When a home battery module is lifted, each of its two handles pulls up with 950 N through two M6 screws, and the bracket sought here must carry that pull into the end wall. The screws stand 30 mm in from the wall's inner face and 71 mm either side of the middle, and enter blind rivet nuts with 9 mm bodies that pass through a 2 mm ring plate and reach 18 mm below it. The bracket fits under that plate and against the 1.5 mm steel wall, inside a sealed case where terminal blocks begin 41 mm from the wall; 200,000 a year are needed.

Alone, the 2 mm ring plate would bend: 475 N x 30 mm on perhaps 60 mm of width gives 14,250 / 40 = 356 MPa, and mild steel yields. Depth is what is missing, so I fold a bracket from 2 mm DC01 with a cheek at each end, standing on edge to the wall.

Each cheek is 45 mm deep at the wall. Its modulus is 2 x 45² / 6 = 675 mm³, so the same moment gives 21 MPa. Toward the inner edge the moment fades, and the cheek slopes up to 12 mm.

The bracket is 176 mm long, which puts the cheeks' inner faces 15 mm outside the screws, so the top plate bends over a short reach. It is 40 mm wide and stays clear of the terminal blocks.

A die cuts, notches and bends it. It is spot welded under the ring, and only then are the 9 mm holes drilled through both plates, so they line up. It is also welded to the wall. A pull test must prove top plate and welds.

The model, in FreeCAD:

```python
"""Handle bracket. Its top lies at z = 0, under the ring plate, and the wall's inner face at x = 20.1.

length is the whole case's, and handle_x runs from the case's middle to the screws.
"""

import FreeCAD as App
import Part
from FreeCAD import Vector

length = 675
sheet, plate = 1.5, 2
fit = sheet + 0.1  # from the wall's outside to what is welded into it
bracket_l, bracket_w, bracket_h = 176, 40, 45
handle_nut_d = 9
handle_x = 306
leg_y = 71


def rounded_block(span, z0, z1, r, run):
    """A block along X, centred on X and Y, with its two long top edges rounded."""
    block = Part.makeBox(run, span, z1 - z0, Vector(-run / 2, -span / 2, z0))
    edges = [
        e for e in block.Edges
        if abs(e.CenterOfMass.z - z1) < 1e-6 and abs(abs(e.CenterOfMass.y) - span / 2) < 1e-6
        and e.BoundBox.XLength > run / 2
    ]
    return block.makeFillet(r, edges)


def channel(span, depth, t, run):
    """A channel along X with its legs hanging from z = 0, bent at a radius of one thickness."""
    outer = rounded_block(span, -depth, 0, 2 * t, run)
    inner = rounded_block(span - 2 * t, -depth, -t, t, run)
    return outer.cut(inner)


bracket_x = length / 2 - fit - bracket_w / 2
cheek_nose, cheek_toe = 12, 12

bracket = channel(bracket_l, bracket_h, plate, bracket_w)

x = bracket_w / 2
corner = Part.Face(Part.makePolygon([
    Vector(-x, -bracket_l, -cheek_nose),
    Vector(-x, -bracket_l, -bracket_h),
    Vector(x - cheek_toe, -bracket_l, -bracket_h),
    Vector(-x, -bracket_l, -cheek_nose),
]))
bracket = bracket.cut(corner.extrude(Vector(0, 2 * bracket_l, 0)))

for y in (-leg_y, leg_y):
    hole = Part.makeCylinder(handle_nut_d / 2, plate, Vector(handle_x - bracket_x, y, -plate))
    bracket = bracket.cut(hole)

result = bracket.removeSplitter()
Part.show(result)
```
